A grain stirring machine turns about a fixed vertical pipe that hangs from a hub under the bin roof. This part joins the head of the pipe to the hub.

Datum: pipe axis, and the hub's flat top.
- Pipe: quenched and tempered 42CrMo4 tube, 38 mm outside, passing through the part and permanently joined to it. From 8 mm above the hub top it steps down to 35 mm, threaded M35 x 1.5.
- Hub top: 137 mm disc, 5 mm thick, with three 11 mm holes at 120° on a 53 mm radius and a 50 mm opening.
- A 52 mm round nut sits on the pipe from 12 mm above the hub top. A box starts at 21.5 mm.
- Load: 4.5 kN down, and up to 15 kN sideways in the plane of the hub top, its direction turning once an hour.
- Damp air, -30 to 60 °C.
- 150 a year.

The side force governs, not the weight. Shared by three M10 bolts in 6 mm plate, it gives 15,000 / (3 × 10 × 6) = 83 MPa of bearing pressure, which S355 takes easily.

I laser-cut a 137 mm disc to match the hub top, with the same three 11 mm holes. They leave 10 mm of plate to the rim. The bore is 38.4 mm, so the pipe slides through and is welded. The weld goes underneath, as a 4 mm fillet all round in the 6 mm gap inside the hub's opening, because above the flange only 2 mm of full pipe is left below the thread. Its throat of 2.8 mm over 119 mm of girth carries the 15 kN at 45 MPa on average and about 90 MPa at the peak. The pipe's steel hardens and can crack beside a cold weld, so the joint is preheated to about 250 °C, welded with low-hydrogen filler and cooled slowly. The bolt heads end about 25 mm from the pipe, which leaves room for a socket.

At 6 mm thick, the flange keeps the M10 heads at about the level where the pipe's nut begins, well under the box. The upper rim is rounded to 4 mm on the mill, and the flat inside it still holds the whole bolt head. The disc is painted with the pipe after welding.

The model, in CadQuery:

```python
"""Pipe flange."""

import cadquery as cq

CLEAR = {4: 4.5, 5: 5.5, 6: 6.6, 8: 9, 10: 11, 12: 13.5}
FLANGE_D, PIPE_FLANGE_T, FLANGE_ROUND, FLANGE_BOLT_R, FLANGE_BOLT_ANGLE = 137, 6, 4, 53, -38
PIPE_D = 38


def flange_disc(t, bore):
    return (
        cq.Workplane("XY")
        .circle(FLANGE_D / 2)
        .circle(bore / 2)
        .extrude(t)
        .faces(">Z")
        .workplane(origin=(0, 0, t))
        .polarArray(FLANGE_BOLT_R, FLANGE_BOLT_ANGLE, 360, 3)
        .hole(CLEAR[10])
    )


flange = (
    flange_disc(PIPE_FLANGE_T, PIPE_D + 0.4)
    .faces(">Z")
    .edges(cq.selectors.RadiusNthSelector(-1))
    .fillet(FLANGE_ROUND)
)

result = flange
```
